A heavy oven door is latched by a hand lever. This part turns with the lever and pulls the door's edge home.

Take the lever's pivot as datum, x toward the cabinet, y up, lever shut.
- A free-turning roller, 25.4 mm in diameter, is fixed to the cabinet at x 76, y 0.
- Over a 90° turn, anticlockwise with x to the right, the part must catch the roller and draw it 4 mm nearer, against a pull that rises to 1.5 kN. It must then stay shut unaided.
- Torque by hand: 8 N·m at most.
- It is fixed for good to a hub with a 19 mm spigot on the pivot's axis.
- A safety lock's flat tongue is held by two M5 screws, 24 mm apart along x, centred at x 144, y −33.5.
- Clean room, wiped with solvents. Build rate: 60 a year.

Pull-in and self-holding want different slopes, so the inside of the finger is two arcs struck off the pivot. A long ramp of 91 mm radius draws the roller in evenly. A short crest of 102 mm radius then carries it 5° past dead centre, where the pull itself keeps the hook shut. The slope stays near 4 mm per radian at most, so 1.5 kN costs up to about 6 N·m before friction.

The profile is laser cut from 6.35 mm 304 plate, which makes both arcs in one cut and needs no paint. The arm is narrowest just before the roller, about 27 mm high. With the hook shut, the offset pull gives roughly 60 N/mm² there. In mid-turn the roller bears higher up the finger, and 1.5 kN would give about 120 N/mm², against a yield of about 210.

The floor under the roller stops the turn. A tail runs out to x 166 with two M5 threads for the tongue, and a 19.2 mm hole takes the hub. Tumbling takes off the burrs.

CAD program (OpenSCAD, mm):

```openscad
// Cam hook. The inside of its finger is two arcs off the pivot: a long, even ramp draws the keeper roller in by 3.5, and a short crest adds the last 0.5 and passes dead centre
// just before the roller meets the floor of the hook. Its tail carries the lock's tongue.

$fn = 360;

eps = 0.01;
SEAM = 0.2;  // play of the hub's spigot in its hole
KEEPER_Y = 138;
HANDLE_Y = 62;
HOOK_T = 6.35;
ROLLER_D = 25.4;
OVER_CENTRE = 5;

// the hook's cam: 70 N at the grip draw 1,500 N
CREST_OFFSET = 13;
CREST_TURN = 20;
RAMP_SHIFT = 10.3;
RAMP_TURN = 72;
FINGER_W = 32;
FINGER_TIP = 14;

HOOK_BOSS = 17;
HOOK_DEEP = 47;
HOOK_TAIL = 27;
HUB_SPIGOT = 19;
ROOT_R = 6;
LOCK_ARM = 144;
TONGUE_FOOT_L = 40;
TONGUE_PITCH = 24;

function polar(radius, degrees) = radius * [cos(degrees), sin(degrees)];

function unit(v) = v / norm(v);

// Points along an arc, from one angle to another.
function arc(centre, radius, from, to) =
    let (steps = max(1, ceil(abs(to - from) * $fn / 360)))
    [for (i = [0 : steps]) centre + polar(radius, from + (to - from) * i / steps)];

// The points that round one corner between its neighbours.
function corner(before, point, after, radius) =
    radius == 0 ? [point] :
    let (
        back = unit(before - point),
        ahead = unit(after - point),
        half = acos(back * ahead) / 2,
        centre = point + unit(back + ahead) * radius / sin(half),
        start = point + back * radius / tan(half) - centre,
        from = atan2(start.y, start.x),
        turn = cross(-back, ahead) > 0 ? 1 : -1
    )
    arc(centre, radius, from, from + turn * (180 - 2 * half));

// A face through corners [u, v, radius].
module outline(points) {
    count = len(points);
    xy = [for (p = points) [p[0], p[1]]];
    polygon([
        for (k = [0 : count - 1])
            each corner(xy[(k + count - 1) % count], xy[k], xy[(k + 1) % count], points[k][2])
    ]);
}

r = ROLLER_D / 2;
near = polar(-CREST_OFFSET, OVER_CENTRE);
far = near + polar(RAMP_SHIFT, CREST_TURN);
crest = norm([KEEPER_Y - HANDLE_Y, 0] - near) + r;
ramp = crest - RAMP_SHIFT;
root = [near.x + sqrt(pow(crest, 2) - pow(r + near.y, 2)), -r];
back = far + polar(ramp + FINGER_TIP, RAMP_TURN);
heel = root + [FINGER_W, 0];
boss = HOOK_BOSS;
end = LOCK_ARM + TONGUE_FOOT_L / 2 + 2;
tail = HOOK_TAIL - HOOK_DEEP;

module body() {
    outline([
        [-boss, boss, 14],
        [-boss, -boss, 14],
        [root.x - r, -HOOK_DEEP, 40],
        [end, -HOOK_DEEP, 6],
        [end, tail, 6],
        [heel.x, tail, 6],
        [heel.x, -r, 0],
        [50, -r, 20],
        [boss, boss, 14]
    ]);
}

module finger() {
    // fillet between the floor of the hook and the crest
    root_turn = asin((ROOT_R - r - near.y) / (crest - ROOT_R));
    root_centre = near + polar(crest - ROOT_R, root_turn);

    // the outside leaves the heel square to the floor and ends at the tip
    rise = back - heel;
    outer = (rise * rise) / (-2 * rise.x);
    outer_centre = heel - [outer, 0];
    outer_turn = atan2(back.y - outer_centre.y, back.x - outer_centre.x);

    polygon(concat(
        [[root_centre.x, -r - eps]],
        arc(root_centre, ROOT_R, -90, root_turn),
        arc(near, crest, root_turn, CREST_TURN),
        arc(far, ramp, CREST_TURN, RAMP_TURN),
        arc(far + polar(ramp + FINGER_TIP / 2, RAMP_TURN), FINGER_TIP / 2, RAMP_TURN + 180, RAMP_TURN),
        arc(outer_centre, outer, outer_turn, 0),
        [[heel.x, -r - eps]]
    ));
}

module drilled(diameter) {
    translate([0, 0, -eps])
        cylinder(d = diameter, h = HOOK_T + 2 * eps);
}

difference() {
    linear_extrude(height = HOOK_T)
        union() {
            body();
            finger();
        }
    drilled(HUB_SPIGOT + SEAM);
    for (s = [-1, 1])
        translate([LOCK_ARM + s * TONGUE_PITCH / 2, HOOK_TAIL / 2 - HOOK_DEEP, 0])
            drilled(5);  // M5
}
```
